A wire cage weighing about 2 g hangs from two pins by a pair of these, which also feed it up to 500 V. Yearly need: 3,000.

Dimensions are from the cage's axis. The cage ends in a nickel band, 19.6 mm across outside and 4.5 mm wide. Each pin is nickel-plated Kovar, 1.5 mm in diameter, parallel to the axis at a radius of 12.7 mm, and passes the band's full width. Nothing may reach beyond a radius of 16.5 mm, where the clearance to the port wall begins.

The cage is centred by eye on a fine wire before the last joints are made, so the piece must allow small shifts along the pin and round it. It runs hot in ultra-high vacuum; no flux or filler is allowed.

The gap from pin to band is only 2.15 mm, but both joints need area for spot welds. A nickel strip, 0.2 mm thick and as wide as the band at 4.5 mm, gives that and welds readily to both neighbours.

One end wraps half round the pin. Until it is welded it can slide and turn there, which is what the centring needs. From the wrap a leg of about 2.5 mm runs inward, then a heel turns it along the band. The foot follows the band's curve for 18°, about 3 mm, with a flat of 0.4 mm at each end.

The heel's inside radius is 0.3 mm, more than one thickness. All bends are about parallel lines, so a multi-slide makes the piece straight from strip without a separate blank. The wrap reaches a radius of 13.65 mm, well inside the limit.

CAD program (FreeCAD, mm):

```python
"""Band tab."""

import math

import FreeCAD as App
import Part
from FreeCAD import Vector

PIN_CIRCLE_R = 12.7
PIN_D = 1.5
STAY_R = 9.4
STAY_WIRE = 0.4
BAND_W = 4.5
BAND_T = 0.2
BAND_R = STAY_R + STAY_WIRE / 2
TAB_BEND, TAB_FLAT, TAB_FOOT, TAB_WRAP = 0.3, 0.4, 18, 180
TAB_REACH = BAND_R + 2 * BAND_T + TAB_BEND
TAB_SLANT = math.degrees(
    math.asin((PIN_D / 2 + BAND_T + TAB_BEND) / math.hypot(TAB_REACH, TAB_FLAT))
    + math.atan(TAB_FLAT / TAB_REACH)
)
TAB_LEG = (
    PIN_CIRCLE_R
    - TAB_REACH * math.cos(math.radians(TAB_SLANT))
    - TAB_FLAT * math.sin(math.radians(TAB_SLANT))
)


def polar(r, angle):
    a = math.radians(angle)
    return Vector(r * math.cos(a), r * math.sin(a), 0)


def side(offset):
    """Edges of one side of the strip, offset from its middle line."""
    pin = Vector(PIN_CIRCLE_R, 0, 0)
    bend = Vector(PIN_CIRCLE_R - TAB_LEG, PIN_D / 2 + BAND_T + TAB_BEND, 0)
    wrap_r = (PIN_D + BAND_T) / 2 + offset
    heel_r = TAB_BEND + BAND_T / 2 - offset
    foot_r = BAND_R + 1.5 * BAND_T + offset  # centred on the origin

    wrap_start = pin + polar(wrap_r, 90 - TAB_WRAP)
    wrap_mid = pin + polar(wrap_r, 90 - TAB_WRAP / 2)
    wrap_end = pin + polar(wrap_r, 90)
    heel_start = bend + polar(heel_r, 270)
    heel_mid = bend + polar(heel_r, 225 + TAB_SLANT / 2)
    heel_end = bend + polar(heel_r, 180 + TAB_SLANT)
    foot_start = polar(foot_r, TAB_SLANT)
    foot_mid = polar(foot_r, TAB_SLANT + TAB_FOOT / 2)
    foot_end = polar(foot_r, TAB_SLANT + TAB_FOOT)
    first = wrap_start + polar(TAB_FLAT, -TAB_WRAP)
    last = foot_end + polar(TAB_FLAT, TAB_SLANT + TAB_FOOT + 90)

    edges = [
        Part.LineSegment(first, wrap_start).toShape(),
        Part.Arc(wrap_start, wrap_mid, wrap_end).toShape(),
        Part.LineSegment(wrap_end, heel_start).toShape(),
        Part.Arc(heel_start, heel_mid, heel_end).toShape(),
        Part.LineSegment(heel_end, foot_start).toShape(),
        Part.Arc(foot_start, foot_mid, foot_end).toShape(),
        Part.LineSegment(foot_end, last).toShape(),
    ]
    return edges, first, last


outer, outer_first, outer_last = side(BAND_T / 2)
inner, inner_first, inner_last = side(-BAND_T / 2)
outline = Part.Wire(
    outer
    + [Part.LineSegment(outer_last, inner_last).toShape()]
    + inner[::-1]
    + [Part.LineSegment(inner_first, outer_first).toShape()]
)
profile = Part.Face(outline).translated(Vector(0, 0, -BAND_W / 2))
tab = profile.extrude(Vector(0, 0, BAND_W))

result = tab
Part.show(result)
```
